A cradle lifts a standing wafer cassette and turns it through 90°. One shoe under each cradle rail must locate the cassette's leg and H-bar, pick the cassette up, and let go of it when it stands again.

Datum: the plane on which the cassette stands, and the rail's axis.

- Rail: 8 mm rod, 10.15 above the datum, with two M3 threads from below, 18 each side of the H-bar's middle.
- Leg: outer face 8.5 inward of the rail's axis, 5 thick. H-bar: 12.7 wide, running inward from it.
- Play: at most 0.35 beside the leg and 0.2 each side of the H-bar; the operator must find the place without looking.
- The platform has a pocket for the shoe: 3.8 deep, 63 long, centred on the H-bar, reaching 25 inward of the rail's axis and open outward.
- With the cassette standing, the shoe may not touch it from below.
- Load: up to 45 N as lifting begins.
- The cassette rubs on it; cleanroom. 400 a year.

The shoe has to be under the cassette yet clear of it. Its sole is 2 mm thick with its top 1.2 below the standing plane, which leaves 0.6 mm to the pocket's floor. The leg's middle stands about 3 mm from the wall, so 45 N bends the sole with some 3 MPa.

A wall outside the leg leaves 0.3 mm. Two lugs inside it, 13 mm apart, take the H-bar with 0.15 each side. 3 mm chamfers on the wall and on the lugs' facing edges lead the cassette in.

The wall's top has a V-groove that seats on the round rail and sets the shoe square to it. Two countersunk M3 screws from below, 36 mm apart, pull it up, and their heads stay flush in the sole.

I mill it from 6061-T6, 60 long, and anodise it for the rubbing. All upper features are cut from above, and only the screw holes need a second setting. Turned end for end, the same piece serves the other rail.

The part in OpenSCAD (millimetres):

```openscad
// Cassette shoe. The origin lies under the rail's axis, in the H-bar's middle; the cassette stands on -x.
// z = 0 is the sole's underside, 3.2 below the plane on which the cassette stands (WING_TOP).

$fn = 96;
eps = 0.01;

SIDES = [-1, 1];
PLATE_QUARTER = 6.35;
SCREW_D = 3;
CLEAR = 3.4;  // clearance hole for SCREW_D
H_BAR_W = 12.7;
CARRIAGE_Z = 401.5;
CARRIAGE_H = 51;
WING_Z = CARRIAGE_Z + CARRIAGE_H;
WING_TOP = WING_Z + PLATE_QUARTER;
CASSETTE_W = 216;  // over its legs
CASSETTE_LEG = 5;  // their thickness
RAIL_X = 116.5;
RAIL_Z = 469;
RAIL_D = 8;
SHOE_IN = 93;
SHOE_OUT = 121.5;
SHOE_L = 60;
SHOE_TOP = RAIL_Z - 2;
SHOE_LEAD = 3;
SHOE_CORNER = 3;
SOLE_T = 2;
SOLE_DROP = 1.2;
SIDE_PLAY = 0.3;
LUG_PLAY = 0.15;
LUG_W = 8;
SOLE_TOP = WING_TOP - SOLE_DROP;
SHOE_WALL = CASSETTE_W / 2 + SIDE_PLAY;
SHOE_Z = SOLE_TOP - SOLE_T;
LUG_OUT = CASSETTE_W / 2 - CASSETTE_LEG - SHOE_LEAD;
LUG_GAP = H_BAR_W + 2 * LUG_PLAY;
SHOE_VEE = RAIL_D / sqrt(2);  // from the rail's axis to the groove's root
SHOE_SCREW_YS = [for (side = SIDES) side * 18];  // from the H-bar's middle

inner = SHOE_IN - RAIL_X;
lug = LUG_OUT - RAIL_X;
wall = SHOE_WALL - RAIL_X;
outer = SHOE_OUT - RAIL_X;
top = SHOE_TOP - SHOE_Z;

module sole() {
    linear_extrude(SOLE_T)
        hull() {
            for (side = SIDES)
                translate([inner + SHOE_CORNER, side * (SHOE_L / 2 - SHOE_CORNER)])
                    circle(SHOE_CORNER);
            translate([wall, -SHOE_L / 2])
                square([outer - wall, SHOE_L]);
        }
}

module side_wall() {
    rotate([90, 0, 0])
        linear_extrude(SHOE_L, center = true)
            polygon([
                [wall, 0],
                [outer, 0],
                [outer, top],
                [wall + SHOE_LEAD, top],
                [wall, top - SHOE_LEAD]
            ]);
}

module lugs() {
    near = LUG_GAP / 2;
    far = near + LUG_W;
    for (side = SIDES)
        translate([inner, 0, 0])
            rotate([90, 0, 90])
                linear_extrude(lug - inner)
                    polygon([
                        [side * near, 0],
                        [side * far, 0],
                        [side * far, top],
                        [side * (near + SHOE_LEAD), top],
                        [side * near, top - SHOE_LEAD]
                    ]);
}

// V-groove for the rail
module groove() {
    translate([0, 0, RAIL_Z - SHOE_Z])
        rotate([90, 0, 0])
            linear_extrude(SHOE_L + 2 * eps, center = true)
                circle(SHOE_VEE, $fn = 4);
}

// Clearance hole for an ISO 10642 head, from the underside up.
module countersunk(d, clear, depth) {
    translate([0, 0, -eps]) {
        cylinder(d = clear, h = depth + 2 * eps);
        cylinder(r1 = 1.12 * d + eps, r2 = d / 2, h = 0.62 * d + eps);
    }
}

difference() {
    union() {
        sole();
        side_wall();
        lugs();
    }
    groove();
    for (y = SHOE_SCREW_YS)
        translate([0, y, 0])
            countersunk(SCREW_D, CLEAR, top);
}
```
